- Fixed catch on a cabinet's door frame; a sprung stainless bolt in the door drops behind it.
- Datum: frame face (out), latch centre (up).
- Frame: two M4 threads, 33 mm apart, their middle 11 mm below centre. Two 0.5 mm shims lie under the catch. Its height must adjust by ±1.5 mm.
- Screw heads: 2.2 mm high.
- Bolt: 14.6 mm thick, outer face 20 mm out, tip 2.5 mm below centre, with a 20° ramp on its frame side. It can rise 6.5 mm.
- Door latch: its case comes within 6.5 mm of the frame. Its mouth is 19 mm wide, centred on the bolt, from 21 mm below to 3 mm above centre and up to 32 mm out. The door may stand 2.5 mm off to either side.
- Load: 42 N outward while shut.
- Rubs at each closing, greased.
- 200 a year.

A closing door rubs the bolt over this part, and stainless on stainless tends to seize. I mill it from free-cutting brass C360 and plate it with nickel.

The plate is 2.5 mm thick. On its shims it ends 3.5 mm out and the screw heads at 5.7 mm, which clears the latch case by 0.8 mm. Slots of 8 x 4.5 mm let the M4 screws shift by ±2 mm.

A nose 13 mm wide reaches into the 19 mm mouth, with 3 mm on each side for a door that hangs off-centre. On it stands a tooth 8 mm wide. Its crest is 1 mm above centre, so it overlaps the bolt's tip by 3.5 mm, and its outer side slopes at 20° to match the bolt's ramp. The holding face leaves the bolt 0.2 mm of play.

The plate is weakest just above the nose: about 34 N at the upper screw, 9.3 mm away, gives 16 MPa. Inside corners have a 3.2 mm radius for the cutter.

The part in CadQuery (millimetres):

```python
"""Strike."""

from math import radians, tan
import cadquery as cq

STRIKE_Y, STRIKE_H, STRIKE_W, STRIKE_FACE, STRIKE_SCREWS, STRIKE_SLOT = -11, 54, 19, 3.5, 33, (8, 4.5)
SHIMS, SHIM_T = 2, 0.5
STRIKE_BACK = SHIMS * SHIM_T
NOSE_TOP, CREST, RAMP = -7, 1, 20
STRIKE_STEPS = (13, (STRIKE_FACE, -28)), (8, (10, NOSE_TOP))  # width of nose and tooth, and the corner where each begins
CORNER = 3.2
BOLT_FRONT = 20
PLAY = 0.1

low, high, catch = STRIKE_Y - STRIKE_H / 2, STRIKE_Y + STRIKE_H / 2, BOLT_FRONT + 2 * PLAY

strike = (
    cq.Workplane("XY")
    .workplane(offset=-STRIKE_W / 2)
    .polyline([
        (STRIKE_BACK, low), (STRIKE_FACE, low), (STRIKE_FACE, -19), (30, -19), (30, NOSE_TOP),
        (catch + 7, CREST - 6 * tan(radians(RAMP))), (catch + 1, CREST), (catch, CREST),
        (catch, NOSE_TOP), (STRIKE_FACE, NOSE_TOP), (STRIKE_FACE, high), (STRIKE_BACK, high),
    ])
    .close()
    .extrude(STRIKE_W)
    # the three inner corners
    .edges(cq.selectors.BoxSelector((STRIKE_FACE - 1, -20, -1), (catch + 1, NOSE_TOP + 1, 1)))
    .fillet(CORNER)
)

for width, corner in STRIKE_STEPS:  # nose and tooth are narrower than the plate
    for u in (-1, 1):
        side = cq.Workplane("XY").box(STRIKE_H, 2 * STRIKE_H, STRIKE_W, centered=(False, False, True))
        strike = strike.cut(side.translate((*corner, u * (width + STRIKE_W) / 2)))

strike_slots = (
    cq.Workplane("YZ")
    .center(STRIKE_Y, 0)
    .rarray(STRIKE_SCREWS, 1, 2, 1)
    .slot2D(*STRIKE_SLOT)
    .extrude(STRIKE_FACE)
)

result = strike.cut(strike_slots)
```
